Twelve of these, 3,600 a year, stand round the edge of a vehicle's base plate and hold its plastic covers. Each offers an M6 thread on a vertical axis under a cover whose lower face is 131.2 mm above the base plate, and is welded into a slot 14.2 mm long and 4 mm wide, whose nearer edge lies 17.6 mm outside the screw's axis. A fitter may lean on the cover with 150 N at one screw.

The slot lies outside the screw, so the bracket is an upright with a flange bent inward over the top. I use a 30 mm strip of 2.66 mm S235 with one bend, 3 mm inside radius.

With the upright's middle 19 mm from the screw, 150 N bends it with 2.85 N m. The weakest section is the 14 mm tab at its foot: 14 x 2.66²/6 = 16.5 mm³, which gives 173 MPa against a yield of 235.

The sheet is too thin for a useful M6 thread, so the flange has an 8.7 mm hole for a self-clinching nut, pressed in from below. The flange ends 9 mm past the screw's axis. At the foot the strip narrows to a tab 14 wide and 3 deep. Its shoulders stand on the base plate and set the height for welding.

CAD program (FreeCAD, mm):

```python
"""Cover bracket. The screw's axis is the z axis, the vehicle's outside is at -y, and the base plate's upper face lies at z = 28."""

import math

import FreeCAD as App
import Part
from FreeCAD import Vector

SIDES = (-1, 1)  # left, right
CLINCH = {3: 4.2, 4: 5.4, 6: 8.7}  # holes for self-clinching nuts and standoffs
STRIP_T = 2.66
SHELL_TOP = 163
SHELL_T = 3.8
COVER_REACH = 19
COVER_BRACKET_W = 30
COVER_TAB = 14
FLOOR_Z = 28
TAB_DEPTH = 3
BEND_R = 3  # inside of the bend
FLANGE_END = 9

bottom = FLOOR_Z - TAB_DEPTH
top = SHELL_TOP - SHELL_T
outside = -COVER_REACH - STRIP_T / 2
inside = outside + STRIP_T
bend_y = inside + BEND_R
bend_z = top - STRIP_T - BEND_R


def at(y, z):
    """A point of the section, on the bracket's left side."""
    return Vector(-COVER_BRACKET_W / 2, y, z)


def bend(radius):
    """Start, middle and end of the bend's arc, from the wall to the flange."""
    d = radius * math.sqrt(0.5)
    return at(bend_y - radius, bend_z), at(bend_y - d, bend_z + d), at(bend_y, bend_z + radius)


outer = bend(BEND_R + STRIP_T)
inner = bend(BEND_R)
section = Part.Wire([
    Part.makeLine(at(outside, bottom), outer[0]),
    Part.Arc(*outer).toShape(),
    Part.makeLine(outer[2], at(FLANGE_END, top)),
    Part.makeLine(at(FLANGE_END, top), at(FLANGE_END, top - STRIP_T)),
    Part.makeLine(at(FLANGE_END, top - STRIP_T), inner[2]),
    Part.Arc(*reversed(inner)).toShape(),
    Part.makeLine(inner[0], at(inside, bottom)),
    Part.makeLine(at(inside, bottom), at(outside, bottom)),
])
part = Part.Face(section).extrude(Vector(COVER_BRACKET_W, 0, 0))

notch_w = COVER_BRACKET_W - COVER_TAB
for side in SIDES:
    corner = Vector(side * COVER_BRACKET_W / 2 - notch_w / 2, -COVER_REACH - 5, FLOOR_Z - 10)
    part = part.cut(Part.makeBox(notch_w, 10, 10, corner))
part = part.cut(Part.makeCylinder(CLINCH[6] / 2, 600, Vector(0, 0, -300)))

result = part.removeSplitter()
Part.show(result)
```
